On a counterbalance cylinder, this part joins the oil port to an accumulator, a bursting disc (M20 x 1.5) and two test couplings (M12 x 1.5), which face the near side. From the Ø12 mm port's axis x runs forward, and heights count from the cylinder head's flat. The head has four M8 threads, 18 mm deep, at x = -11 and 31 mm, 23 mm to each side. The port's O-ring is 15 x 2.5 mm. The accumulator, 15.5 kg, lies behind at a height of 95 mm; its shoulder is at x = -20 mm, with an M27 x 2 stud, 18 mm long, and a bonded seal of Ø36 x 2 mm. A guard strap passes 193 mm high at x = -16 mm, falls to 155 mm at x = 40 mm, and is screwed on there by two M8, 123 mm high and 11 mm to each side. Pressure reaches 280 bar; 150 a year.

Straight drillings in a solid block hold 280 bar without welds, so it is milled from C45, 60 x 64 x 145 mm. With the M8 heads on top it reaches 153 mm and still passes under the strap.

A 12 mm riser goes up from the port and stops inside the block; every connection meets it from the side. The accumulator's port is spot-faced 2 mm deep for its seal. The three fittings sit 6 mm ahead of the riser. On its axis the M20 thread would cut into the rear screw hole; so 2.5 mm remains, and 8 mm oil ways still open into the riser.

Four long M8 screws hold the block down. The oil lifts it with 28 MPa x 330 mm² = 9.2 kN at the port's seal recess. Their holes are drilled 75 mm from each end, because a single 145 mm hole of Ø9 mm would wander.

The part in CadQuery (millimetres):

```python
"""Valve block. Here the port's axis is at x = 478 and the head's flat at y = 55; y runs up, and z toward the near side."""

import cadquery as cq

PITCH = {4: 0.7, 5: 0.8, 6: 1, 8: 1.25, 10: 1.5, 12: 1.75, 16: 2, 20: 2.5, 24: 3}
CLEAR = {4: 4.5, 5: 5.5, 6: 6.6, 8: 9, 10: 11, 12: 13.5, 16: 17.5, 20: 22, 24: 26}
HEAD_HALF = 55
ACCUMULATOR_STUD, BONDED_SEAL = 18, (27.7, 36, 2)  # M27 x 2 with a flat shoulder, in a spot-faced port to ISO 9974-1
PORT_X, BLOCK, BLOCK_TOP, ACCUMULATOR_Y = 478, (458, 518, 32), 200, 150
BLOCK_BOLTS = [(x, z) for x in (BLOCK[0] + 9, BLOCK[1] - 9) for z in (-23, 23)]
FITTINGS = [(88, 20, 17), (143, 12, 15), (176, 12, 15)]  # height, thread and its depth
STRAP_END_BOLTS = [(178, -11), (178, 11)]

below = cq.Workplane("XZ", origin=(0, HEAD_HALF, 0))
port_side = cq.Workplane("ZY", origin=(BLOCK[0], ACCUMULATOR_Y, 0))
strap_side = cq.Workplane("YZ", origin=(BLOCK[1], 0, 0))
near_side = cq.Workplane("XY", origin=(PORT_X + 6, 0, BLOCK[2]))

part = (
    cq.Workplane("XY", origin=(BLOCK[0], HEAD_HALF, 0))
    .box(BLOCK[1] - BLOCK[0], BLOCK_TOP - HEAD_HALF, 2 * BLOCK[2], centered=(False, False, True))
    # riser and seal recess
    .copyWorkplane(below)
    .pushPoints([(PORT_X, 0)])
    .hole(12, 124)
    .pushPoints([(PORT_X, 0)])
    .hole(20.5, 1.9)
    # screw holes
    .pushPoints(BLOCK_BOLTS)
    .hole(CLEAR[8])
    # port face and accumulator port
    .copyWorkplane(port_side)
    .pushPoints([(0, 0)])
    .hole(52, BONDED_SEAL[2])
    .pushPoints([(0, 0)])
    .hole(27, BONDED_SEAL[2] + ACCUMULATOR_STUD + 2 + 2 * 2)
    # strap threads
    .copyWorkplane(strap_side)
    .pushPoints(STRAP_END_BOLTS)
    .hole(8, 15 + 2 * PITCH[8])
    .copyWorkplane(near_side)
)

for y, d, depth in FITTINGS:
    part = part.pushPoints([(0, y)]).hole(d, depth + 2 * 1.5)

# fittings' oil ways
part = part.pushPoints([(0, y) for y, *_ in FITTINGS]).hole(8, BLOCK[2])

result = part
```
